- Carries one motor controller on the side of a drone's arm tube. An identical piece, turned half round about the tube, sits opposite and carries a second controller.
- Datum: the tube's axis is x; z points out to the controller.
- Tube: carbon, 50 mm across, thin-walled.
- Circuit board: 118 x 58 mm, underside at z = 33, with screw holes at x = ±54, y = ±24 for 2.9 mm self-tapping screws.
- Controller lid: 126 x 66 mm, with side flanges out to y = ±35.9. It seats at z = 30.
- Outer cover over one end: 75 mm wide inside at the tube's axis, narrowing 1.5° a side.
- Load: about 0.35 kg per controller at 1.5 g, with constant rotor vibration.
- Spray and wash water outside.
- 240,000 a year.

Two jobs meet here: clamping a thin tube without crushing it, and closing a controller from below. With two identical halves, one mould makes both. Each has two screw wells at y = 30.5 and two pilot bosses at y = -30.5, so wells always meet bosses.

PA6-GF30 holds self-tapping threads and insulates the board from the carbon tube. The body is 127 x 73 mm, with a 2 mm floor under the board. Its two end walls and two inner ribs are arched to 50.08 mm and hold the tube at four places along its length, so the saddle can't rock. The halves stop 0.8 mm apart, which leaves the screws room to tighten.

Four posts lift the board 3 mm off the floor, clear of its soldered pins. Their pilot holes run 9 mm deep and take the screws that hold lid and board together.

The screw wells open into the controller under the lid, and at the foot of each a screw head covers a 3.2 mm hole. Under a bare head, wash water could creep in past the 2.9 mm screw. So each clamping screw is set in a ring of silicone under its head before the board goes in. The silicone is a neutral-cure alkoxy grade, as the acetic and oxime kinds give off vapours that can corrode the board's copper. It's renewed whenever the clamp is opened.

The tube's seat starts 0.4 mm above the tube's axis, so it is less than half round, and the core draws straight out along z, toward the tube.

The model, in build123d:

```python
"""Controller saddle. Two alike clamp the arm tube; each is the floor of one speed controller."""

from math import radians, tan
from build123d import *

TUBE_D = 50
ESC_L = 126
ESC_W = 66
ESC_SEAT = 30
ESC_BOARD_Z = 33
ESC_SCREWS = [(x, y) for x in (-54, 54) for y in (-24, 24)]
SADDLE_SCREW = (34, 30.5)
CORNER_R = 1.2
RIB_R = 0.8
CUT = Mode.SUBTRACT


def rect(length, width, x=0, y=0):
    return [(x + a * length / 2, y + b * width / 2) for a, b in ((1, 1), (-1, 1), (-1, -1), (1, -1))]


def sketch(points, r=0):
    """A polygon with its corners rounded."""
    area = sum(a[0] * b[1] - a[1] * b[0] for a, b in zip(points, points[1:] + points[:1]))
    with BuildSketch() as s:
        Polygon(*(points if area > 0 else points[::-1]), align=None)
        if r:
            fillet(s.vertices(), r)
    return s.sketch.face()


def prism(outline, z, h, draft=0, r=0, mode=Mode.ADD, on=Plane.XY, at=(Location(),)):
    """Extrudes an outline from z by h (downward if negative), narrowing by the draft."""
    face = outline if isinstance(outline, Face) else sketch(outline, r)
    h = round(h, 4)
    solid = Solid.extrude_taper(face, (0, 0, abs(h)), draft) if draft else Solid.extrude(face, (0, 0, abs(h)))
    solid = solid.mirror(Plane.XY) if h < 0 else solid
    add([on.location * place * Pos(0, 0, z) * solid for place in at], mode=mode)


def post(d, z, h, draft=0, at=((0, 0),), mode=Mode.ADD, on=Plane.XY):
    """Round bosses or cored holes, d across at z, narrowing over h (downward if negative)."""
    planes = [Plane((x, y, z), x_dir=(1, 0, 0), z_dir=(0, 0, h)) for x, y in at]
    tip = d / 2 - abs(h) * tan(radians(draft))
    add([on.location * (Solid.make_cone(d / 2, tip, abs(h), p) if draft else Solid.make_cylinder(d / 2, abs(h), p)) for p in planes], mode=mode)


SADDLE_BORE = TUBE_D + 0.08


def saddle_body():
    with BuildPart() as p:
        prism(rect(ESC_L + 1, ESC_W + 7), 0.4, ESC_SEAT - 0.4, 1, r=6)
    return p.part


x, y = SADDLE_SCREW
wells, bosses = [(x, y), (-x, y)], [(x, -y), (-x, -y)]
with BuildPart() as room:
    prism(rect(ESC_L - 3, ESC_W + 3), 0.4, ESC_SEAT - 2.4, 1, r=4)
    fillet(room.edges().group_by(Axis.Z)[-1], CORNER_R)
    prism(rect(1.7, ESC_W + 4), ESC_SEAT - 1, 1.4 - ESC_SEAT, 0.55, mode=CUT, at=[Pos(k * (x - 10), 0) for k in (1, -1)])
    fillet(room.edges(Select.NEW).filter_by_position(Axis.Z, 1, ESC_SEAT), RIB_R)
with BuildPart() as p:
    add(saddle_body())
    add(room.part, mode=CUT)
    post(10.4, ESC_SEAT - 1, 1.4 - ESC_SEAT, 0.55, at=wells)
    post(6.4, ESC_SEAT - 1, 1.4 - ESC_SEAT, 0.55, at=bosses)
    prism(rect(3.6, 3.2), ESC_SEAT - 1, 1.4 - ESC_SEAT, 0.55, at=[Pos(u, v - 3.4) for u, v in bosses])
    post(6.4, ESC_SEAT, ESC_BOARD_Z - ESC_SEAT, 1, at=ESC_SCREWS)
    post(6.4, ESC_SEAT - 1, -6, 1, at=ESC_SCREWS)
    post(SADDLE_BORE, -70, 140, mode=CUT, on=Plane.YZ)
    post(6.8, ESC_SEAT, 3 - ESC_SEAT, 0.55, at=wells, mode=CUT)
    post(3.2, 0, 3, at=wells, mode=CUT)  # neutral-cure alkoxy silicone under each screw's head seals this hole
    post(2.3, 0, 16, at=bosses, mode=CUT)
    post(2.3, ESC_BOARD_Z, -9, at=ESC_SCREWS, mode=CUT)

result = p.part
```
